A finder scope stands on the outside of a telescope tube that is only 0.8 mm thick. Its foot is 44 mm long and centred on the two M4 countersunk screws that hold it, and without help they would dent the sheet. Design what they pull against on the inside.

The tube's inner radius is 118.2 mm. The two 4.5 mm holes lie 22 mm apart along the tube, and the screw tips reach 111.8 mm from the tube's axis. Light needs everything within 108 mm of the axis. Other fittings leave a space 60 mm wide round the tube and 70 mm long, centred on the holes. A knock on the finder may put 30 N on it, 100 mm out from the tube. It can't be held with a spanner during assembly, and it must not reflect. We make 3,000 telescopes a year, one plate each.

Loose nuts would press on two small spots and need holding. One plate with both threads in it spreads the load and can't turn.

I saw it from a 6063-T6 extrusion, 32 mm wide, in 44 mm lengths. The extrusion gives the outer face the tube's 118.2 mm radius for nothing, so the plate backs the sheet over its whole area. The inner face is flat, 113.6 mm from the axis, which leaves the light free. That makes the plate 4.6 mm thick in the middle and 3.5 mm at its edges.

Two through holes, 22 mm apart, are tapped M4 where the plate is thickest, so each screw has 4.6 mm of thread. If the knock tips the foot about one end, the far screw takes 3,000 x 33 / (33² + 11²) = 82 N, which is little for that thread. Black anodising keeps it dark inside the tube.

The part in OpenSCAD (millimetres):

```openscad
// Shoe plate.

$fn = 96;

SHELL_R = 119;
CAGE_T = 0.8;
SHOE_L = 44;
SHOE_SCREWS = [-11, 11];

PLATE_W = 32;
PLATE_R = SHELL_R - CAGE_T;
PLATE_BOTTOM = SHELL_R - 5.4;
PLATE_H = PLATE_R - PLATE_BOTTOM;

eps = 0.1;

difference() {
    // bar with a round top
    intersection() {
        translate([-SHOE_L / 2, -PLATE_W / 2, PLATE_BOTTOM])
            cube([SHOE_L, PLATE_W, PLATE_H + eps]);
        rotate([0, 90, 0])
            cylinder(h = SHOE_L + 2 * eps, r = PLATE_R, center = true, $fn = 720);
    }

    // screw holes
    for (x = SHOE_SCREWS)
        translate([x, 0, PLATE_BOTTOM - eps])
            cylinder(h = PLATE_H + 2 * eps, d = 4);
}
```
